Behind a servo motor's rear bearing, this piece carries an encoder's circuit board over a spinning glass disc and keeps dust off the disc, at about 81 °C; 60,000 are needed a year. Heights run from the flat metal seat it stands on, which has a 12 mm hole on the shaft axis: a hub of 8.4 mm passes through, the 26 mm disc turns at 3.7 to 4.4 mm, and the board, 33.4 mm across and 1 mm thick, lies at 6.9 mm. The board has two 1.5 mm locating holes, at 14.6 mm radius and 5 and 235 degrees. M1.6 screws hold the board to the seat at 14.9 mm radius and 25, 155 and 270 degrees, three 3.8 mm screw heads stand on the seat at 10.6 mm radius and 90, 210 and 330 degrees, and an O-ring of 34 mm bore and 1 mm cord lies round the foot in a 36.4 mm recess.

The optical reader works across a small gap, so the board's height must hold when warm. PPS with 40% glass creeps and swells little, and moulding forms all the details at once.

The piece is a cup, 33.4 mm across with 1.2 mm floor and wall. Its wall shuts dust out and also forms the inner side of the O-ring's groove. An 11.85 mm pilot centres it in the seat's hole, and a 9.4 mm bore clears the hub by 0.5 mm.

Three posts rise to 6.9 mm under the board screws. They begin at 13.45 mm radius, 0.45 mm outside the disc, and are forked open toward it because a closed hole would leave only about 0.5 mm of wall there. Two pegs place the board. Holes of 4.6 mm let the floor down over the screw heads. The gate sits on a small flat, so its scar cannot touch the O-ring.

The part in CadQuery (millimetres):

```python
"""Encoder base. A cup that carries the board, keeps dust off the disc and forms the inner wall of the O-ring's groove."""

from math import cos, radians, sin, tan
import cadquery as cq

DRAFT = 0.5
BOARD_T = 1
RETAINER_R = 10.6
RETAINER_ANGLE = 90
BASE_D, BASE_WALL, BASE_H, BASE_PILOT_D, BASE_BORE, BASE_PILOT_H, GATE_FLAT = 33.4, 1.2, 6.9, 11.85, 9.4, 0.8, 16.35
POST_R, POST_IN, POST_W, POST_ANGLES, HEAD_HOLE = 14.9, 13.45, 4.2, (25, 155, 270), 4.6
DOWEL_R = 14.6
DOWEL_D = 1.3
DOWEL_ANGLES = (5, 235)
BOARD_HOLE = 1.8


def polar(r, angle):
    return r * cos(radians(angle)), r * sin(radians(angle))


def slope(length, angle):
    return length * tan(radians(angle))


RETAINER_SCREWS = [polar(RETAINER_R, RETAINER_ANGLE + turn) for turn in (0, 120, 240)]
DOWELS = [polar(DOWEL_R, angle) for angle in DOWEL_ANGLES]

lean = slope(BASE_H, DRAFT)
base = (
    cq.Workplane("XZ")
    .polyline([(BASE_BORE / 2, -BASE_PILOT_H), (BASE_PILOT_D / 2 - 0.2, -BASE_PILOT_H), (BASE_PILOT_D / 2, 0.2 - BASE_PILOT_H), (BASE_PILOT_D / 2, 0), (BASE_D / 2, 0),
               (BASE_D / 2 - lean, BASE_H), (BASE_D / 2 - BASE_WALL, BASE_H), (BASE_D / 2 - BASE_WALL - lean, BASE_WALL), (BASE_BORE / 2 + 0.05, BASE_WALL)])
    .close()
    .revolve(360, (0, 0), (0, 1))
    # The corner between the floor and the wall
    .edges(cq.selectors.RadiusNthSelector(4))
    .fillet(0.5)
)
for r, angles, width in ((POST_IN, POST_ANGLES, POST_W), (DOWEL_R - DOWEL_D / 2 - 0.3, DOWEL_ANGLES, DOWEL_D + 0.6)):
    length = BASE_D / 2 - BASE_WALL / 2 - r
    post = cq.Workplane("XY").center(r + length / 2, 0).rect(length, width).extrude(BASE_H, taper=DRAFT)
    for angle in angles:
        base = base.union(post.rotate((0, 0, 0), (0, 0, 1), angle))
for x, y in DOWELS:
    base = base.union(cq.Workplane(obj=cq.Solid.makeCone(DOWEL_D / 2, DOWEL_D / 2 - 0.08, BOARD_T + 0.3, cq.Vector(x, y, BASE_H))))

# The posts are forks round their screws, open toward the disc
fork = cq.Workplane("XY").center(POST_R - BOARD_HOLE / 2, 0).slot2D(2 * BOARD_HOLE, BOARD_HOLE).extrude(BASE_H, taper=-DRAFT)
for angle in POST_ANGLES:
    base = base.cut(fork.rotate((0, 0, 0), (0, 0, 1), angle))
for x, y in RETAINER_SCREWS:
    base = base.cut(cq.Workplane(obj=cq.Solid.makeCone(HEAD_HOLE / 2, HEAD_HOLE / 2 + 0.05, BASE_WALL, cq.Vector(x, y, 0))))

# A flat keeps the gate's scar off the O-ring
gate = cq.Plane(origin=(GATE_FLAT, 0, 0), xDir=(0, 1, 0), normal=(1, 0, slope(1, DRAFT)))
base = base.cut(cq.Workplane(gate).rect(BASE_D, BASE_D).extrude(1))

result = base
```
